When someone pushes a pump cable home, up to 60 N lands on one M18 socket in a 1 mm steel panel. The panel is held at z 16.1 and z 160.9. We need something on its inner face to spread that push.

Measure x from the unit's centreline and z from the front plate's lower edge. Through the panel at x −83, −57.5 and −32 come M18 threads at z 132 and M6 threads at z 107.5, each clamped by a nut from inside. The panel's own holes locate them. At z 97.5, on the same x, M3 earth posts need a thread to screw into; their studs reach 5.2 mm in from the panel's outer face.

Stay within x −97.5 to −17.5 and z 69 to 146, clear of the panel's bend, a shield and three terminals. Dry indoor air. 600 a year.

A flat 78 x 54 mm plate of 2 mm DC01 steel, laser-cut, tumbled and zinc-plated, fills most of the room allowed. Bending stiffness goes with thickness cubed, so plate and panel together are 1 + 8 = 9 times as stiff as the panel alone.

The weakest line runs through the three socket holes. They are 18.5 mm each and leave 22.5 mm of steel. A 60 N push gives about 1,390 N mm there, and the plate takes eight ninths of it. With a section modulus of 22.5 x 2²/6 = 15 mm³, that is 82 MPa, against a yield of at least 140.

The socket holes have 0.25 mm of play all round, so they don't fight the panel's holes. The three 4.2 mm holes take M3 clinch nuts for the posts.

CAD program (build123d, mm):

```python
"""Backing plate."""

from build123d import *

T = 1
CLINCH_M3 = 4.2
CHANNEL_MID, CHANNEL_PITCH = -57.5, 25.5
CHANNEL_X = [CHANNEL_MID + i * CHANNEL_PITCH for i in (-1, 0, 1)]
HV_Z = 132
HV_THREAD = 18
LOCK_Z = 107.5
LOCK_THREAD = 6
POST_Z = 97.5
BACKING, BACKING_T, BACKING_Z = (78, 54), 2, 118
UP = (0, 0, 1)
RIGHT = (1, 0, 0)
BACK = (0, -1, 0)
FORE = (0, 1, 0)


def seat(x, y, z, out):
    """A place on a face, with its z axis out of that face."""
    return Plane((x, y, z), x_dir=RIGHT if out[2] else Vector(UP).cross(Vector(out)), z_dir=out).location


HV_SEATS, LOCK_SEATS, POST_SEATS = ([seat(x, 0, z, BACK) for x in CHANNEL_X] for z in (HV_Z, LOCK_Z, POST_Z))


def pierce(places, d):
    with Locations(*places):
        Hole(d / 2, 3 * T)


with BuildPart() as part:
    with BuildSketch(seat(CHANNEL_MID, T, BACKING_Z, FORE)):
        RectangleRounded(*BACKING, 3)
    extrude(amount=BACKING_T)
    pierce(HV_SEATS, HV_THREAD + 0.5)
    pierce(LOCK_SEATS, LOCK_THREAD + 0.5)
    pierce(POST_SEATS, CLINCH_M3)

result = part.part
```
